A soldering station of 2.7 kg has to ride on the right-hand post of a benchtop robot that is often moved by van; allow for shocks of 5 g. Heights are above the bench, depths forward from the post's rear face: the post's outer face starts 30 mm up, is 65 mm deep and has M4 threads at 135 and 215 mm, 32.5 mm deep. The station is 104 mm wide, 86.5 mm deep and 245.5 mm high, and stands 2 mm off the bench. Its raised front panel, 98.4 x 220.4 mm and centred 112.5 mm above its base, must stay in view, and its back must stay open for plugs and air. Its top has two M3 threads, 28 mm apart and 28.5 mm behind its front, and 2 mm chamfers along its front and rear edges. Exposed metal must be earthed. 300 a year.

A sleeve that is open behind and below needs only a front, two sides and a top. That is one blank of 1.5 mm DC01 with three bends, cut by laser, and it needs no tool or weld. Outside it is 114 x 90 x 248 mm, and 100 mm deep at its foot. The front has a 99 x 221 mm window, so the station's panel fills it with 0.3 mm all round.

The station hangs from the top by two M3 screws, 30 mm behind the front. At 5 g it pulls with 132 N, which bends the top's front edge with 132 × 30 / 41 = 97 MPa. Mild steel takes that.

A shock that throws the station backward is worse. With nothing behind it, 132 N at half its height, 123 mm below the top, bends the same edge with 132 × 123 / 41 = 396 MPa. DC01 yields at 280 MPa at most, so a plain sleeve fails at 5 g. Each side therefore has a tab at its foot, 30 mm high and running 10 mm further back, with a 5.5 mm hole 20 mm above the sleeve's lower edge and 93 mm behind its front. A round steel bar, 8 mm thick and 111 mm long with an M5 thread in each end, goes between the tabs after the station. Held through each hole by an M5 screw with a toothed washer, it keeps the sides apart and stops the station's foot with 132 × 123 / 226 = 72 N. The washers bite through the paint, so the bar is earthed too.

Two 4.5 mm holes in the inner side meet the post. The sleeve's 111 mm inside leaves 3.5 mm beside the station, room for low M4 heads. Opposite them, 8.5 mm holes in the outer side let screws and key through. The sleeve goes on first, then the station slides in from behind.

A 4 mm hole low in the inner side takes an earth stud, masked when the case is painted.

CAD program (FreeCAD, mm):

```python
"""Right controller case. Origin: the middle of the front's lower edge, 1 mm above the bench and 90 mm forward of the post's rear face. Y runs backward; the post is on the -X side."""

import math

import FreeCAD as App
import Part
from FreeCAD import Vector

UP = Vector(0, 0, 1)
BACK = Vector(0, 1, 0)
BOTH = (-1, 1)
CLEARANCE = {2: 2.4, 2.5: 2.9, 3: 3.4, 4: 4.5, 5: 5.5, 6: 6.6}
BASE_BACK = 235
CASE_EARTH = (70, 11)
POST_FRONT = 170
POST_MID = (POST_FRONT + BASE_BACK) / 2
CASE, CASE_T, CASE_FRONT, CASE_BOTTOM, WINDOW, WINDOW_Z = (114, 90, 248), 1.5, 145, 1, (99, 221), 113.5
CASE_BOLTS, CASE_TOP_SCREWS = (135, 215), [(s * 14, 30) for s in BOTH]
STOP_TAB, STOP_BAR = (10, 30), (93, 20)  # a bar between two tabs stops the station's foot: the tabs' reach and height, the bar's y and z


def on_z(z, spots):
    return [Vector(x, y, z) for x, y in spots]


def on_x(x, spots):
    return [Vector(x, y, z) for y, z in spots]


def hole(d, out, points, depth):
    """Cylinders that go in from the points, against out."""
    return [Part.makeCylinder(d / 2, depth, p - out * depth, out) for p in points]


def cleared(m, out, points, depth):
    """A screw's clearance hole."""
    return hole(CLEARANCE[m], out, points, depth)


def window(size, radius, centre, depth):
    """A rounded rectangle in x and z, cut backward from its centre on the front."""
    w, h = size
    block = Part.makeBox(w, depth, h, centre - Vector(w / 2, 0, h / 2))
    corners = [e for e in block.Edges if e.BoundBox.YLength > depth / 2]
    return block.makeFillet(radius, corners)


def flange(origin, out, up, width, height, t, wing=0):
    """A right-angled bend and its leg. origin: the middle of the line where the bend starts, on the outer face; wing widens the leg."""
    r = t
    axis = out.cross(up)

    def at(x, y, half):
        return origin + out * x + up * y - axis * half

    def arc(radius):
        c = radius * math.sqrt(0.5)
        return Part.Arc(
            at(0, r + t - radius, width / 2),
            at(c, r + t - c, width / 2),
            at(radius, r + t, width / 2),
        ).toShape()

    bend = Part.Wire([
        arc(r + t),
        Part.LineSegment(at(r + t, r + t, width / 2), at(r, r + t, width / 2)).toShape(),
        arc(r),
        Part.LineSegment(at(0, t, width / 2), at(0, 0, width / 2)).toShape(),
    ])
    half = width / 2 + wing
    corners = [(r, r + t), (r + t, r + t), (r + t, height), (r, height), (r, r + t)]
    leg = Part.makePolygon([at(x, y, half) for x, y in corners])
    return [
        Part.Face(bend).extrude(axis * width),
        Part.Face(leg).extrude(axis * (2 * half)),
    ]


side = 1

(wide, deep, high), t = CASE, CASE_T
edge, top = wide / 2 - 2 * t, high - 2 * t
bolts = [(POST_MID - CASE_FRONT, z - CASE_BOTTOM) for z in CASE_BOLTS]

front = Part.makeBox(2 * edge, t, top, Vector(-edge, 0, 0))
sheets, cuts = [], []
for s in BOTH:
    out = Vector(s, 0, 0)
    sheets += flange(Vector(s * edge, 0, top / 2), out, BACK, top, deep, t)
    sheets.append(Part.makeBox(t, *STOP_TAB, Vector(s * (wide - t) / 2 - t / 2, deep, 0)))
    cuts += cleared(5, out, on_x(s * wide / 2, [STOP_BAR]), t)
sheets += flange(Vector(0, 0, top), UP, BACK, 2 * edge, deep, t, wing=t - 0.3)
cuts.append(window(WINDOW, 1, Vector(0, 0, WINDOW_Z), t))
cuts += cleared(4, Vector(-side, 0, 0), on_x(-side * wide / 2, bolts), t)
cuts += hole(4, Vector(-side, 0, 0), on_x(-side * wide / 2, [CASE_EARTH]), t)
cuts += hole(8.5, Vector(side, 0, 0), on_x(side * wide / 2, bolts), t)
cuts += cleared(3, UP, on_z(high, CASE_TOP_SCREWS), t)

result = front.multiFuse(sheets).removeSplitter().cut(cuts)
Part.show(result)
```
